Three of these gears sit on fixed pins in each wheel drive of a four-wheeled carrier and pass the torque from a sun of 17 teeth to an internal ring of 187, both of module 1 and 20° and with 18 mm of working width. The pins stand 51 mm from the drive's axis, in pockets 91 mm across. From the gear's inner face, a bearing of 15 x 35 x 11 mm sits at 3 to 14 mm and must stay there without a nut. At peak the sun pushes with 980 N on each gear and the ring pushes back as hard, at up to 220 rpm, in grease; 2,400 are needed a year, and weight counts because the loaded carrier has to go up on a tail-lift.

Centre distance and module leave one choice, 2 x 51 − 17 = 85 teeth, which also fits between sun and ring. The tips reach 87 mm, 2 mm inside the pocket's wall.

Each tooth is bent one way by the sun and the other way by the ring. At the root that is about 980/(18 x 0.43) = 127 MPa. I take 16MnCr5, hobbed soft and case-hardened, mainly so that the flanks last; the bore is ground afterwards.

The bearing is pressed into a bore of 34.985 mm against a 3 mm lip and held by a circlip. Its middle lies within half a millimetre of the teeth's, so the load hardly tilts the gear.

Six 14 mm holes on a 60 mm circle take out 130 g, or 1.6 kg on the whole vehicle. They leave 4.25 mm below the tooth roots, nearly twice the tooth's height, and 4.5 mm outside the circlip's groove.

CAD program (build123d, mm):

```python
"""Planet gear. Its axis is z, which runs outward; its inner face lies at z = 86, not at 0."""

from math import acos, cos, degrees, pi, radians, sin, tan
from build123d import *

FIRM = 0.015
MODULE, PRESSURE_ANGLE, BACKLASH = 1, 20, 0.06
PLANET_TEETH = 85
GEAR_Z, GEAR_W = 86, 18
PLANET_BEARING = (15, 35, 11)
BORE_CLIP_D = 37
BORE_CLIP_W = 1.6
PLANET_BEARING_Z = 89
PLANET_HOLES, PLANET_HOLE_D, PLANET_HOLE_PCD = 6, 14, 60
PLANET_BORE = PLANET_BEARING[1] - FIRM
PLANET_SEAT_TOP = PLANET_BEARING_Z + PLANET_BEARING[2]
PLANET_OUT = [(MODULE * (PLANET_TEETH + 2), GEAR_Z), (MODULE * (PLANET_TEETH + 2), GEAR_Z + GEAR_W)]
PLANET_IN = [(30, GEAR_Z), (30, PLANET_BEARING_Z), (PLANET_BORE, PLANET_BEARING_Z), (PLANET_BORE, GEAR_Z + GEAR_W, 0.5)]


def polar(radius, angle):
    return radius * cos(radians(angle)), radius * sin(radians(angle))


def contour(points, bore=False):
    """A turned contour as (diameter, z), with its chamfers worked in."""
    face = 1000 if bore else -1000
    line = [Vector(face, points[0][1]), *[Vector(p[0] / 2, p[1]) for p in points], Vector(face, points[-1][1])]
    out = []
    for point, before, corner, after in zip(points, line, line[1:], line[2:]):
        out += [corner + (other - corner).normalized() * point[2] for other in (before, after)] if len(point) > 2 else [corner]
    return [(2 * p.X, p.Y) for p in out]


def half_section(outside, inside=None):
    """What is revolved to give a turned piece."""
    outer, inner = contour(outside), contour(inside, True) if inside else []
    if not inner or inner[0][0] == 0:
        inner.insert(0, (0, outer[0][1]))
    if inner[-1][0] == 0:
        inner.append((0, outer[-1][1]))
    with BuildSketch(Plane.XZ) as section:
        Polygon(*[(d / 2, z) for d, z in outer + inner[::-1]], align=None)
    return section.sketch


def band(inner_d, outer_d, z, width):
    """The half section of a plain ring or groove."""
    return half_section([(outer_d, z), (outer_d, z + width)], [(inner_d, z), (inner_d, z + width)])


def flank(teeth, root_d, tip_d, thinning):
    """One involute flank as (radius, angle from the tooth's middle), from root to tip."""
    pitch_r, alpha = MODULE * teeth / 2, radians(PRESSURE_ANGLE)
    base_r = pitch_r * cos(alpha)
    half = (pi * MODULE / 2 - thinning) / (2 * pitch_r) + tan(alpha) - alpha
    start = max(base_r, root_d / 2)
    radii = [root_d / 2] * (start > root_d / 2) + [start, (start + tip_d / 2) / 2, tip_d / 2]
    return [(r, degrees(half - tan(a := acos(min(base_r / r, 1))) + a)) for r in radii]


def toothed(teeth, root_d, tip_d, thinning, z):
    """A spur gear's outline, with a tooth on +x."""
    side, step = flank(teeth, root_d, tip_d, thinning), 360 / teeth
    with BuildLine() as tooth:
        for way in (-1, 1):
            points = [polar(r, way * a) for r, a in side]
            ThreePointArc(*points[-3:])
            if len(points) > 3:
                Line(*points[:2])
        CenterArc((0, 0), tip_d / 2, -side[-1][1], 2 * side[-1][1])
        CenterArc((0, 0), root_d / 2, side[0][1], step - 2 * side[0][1])
    return Face(Wire([edge.rotate(Axis.Z, k * step) for k in range(teeth) for edge in tooth.edges()])).translate((0, 0, z))


with BuildPart() as planet:
    extrude(toothed(PLANET_TEETH, MODULE * (PLANET_TEETH - 2.5), PLANET_OUT[0][0], BACKLASH, GEAR_Z), GEAR_W, dir=(0, 0, 1))
    revolve(half_section(contour(PLANET_IN, True)), Axis.Z, mode=Mode.SUBTRACT)
    revolve(band(PLANET_BEARING[0], BORE_CLIP_D, PLANET_SEAT_TOP, BORE_CLIP_W), Axis.Z, mode=Mode.SUBTRACT)
    with BuildSketch(Plane.XY.offset(GEAR_Z)):
        with PolarLocations(PLANET_HOLE_PCD / 2, PLANET_HOLES):
            Circle(PLANET_HOLE_D / 2)
    extrude(amount=GEAR_W, mode=Mode.SUBTRACT)

result = planet.part
```
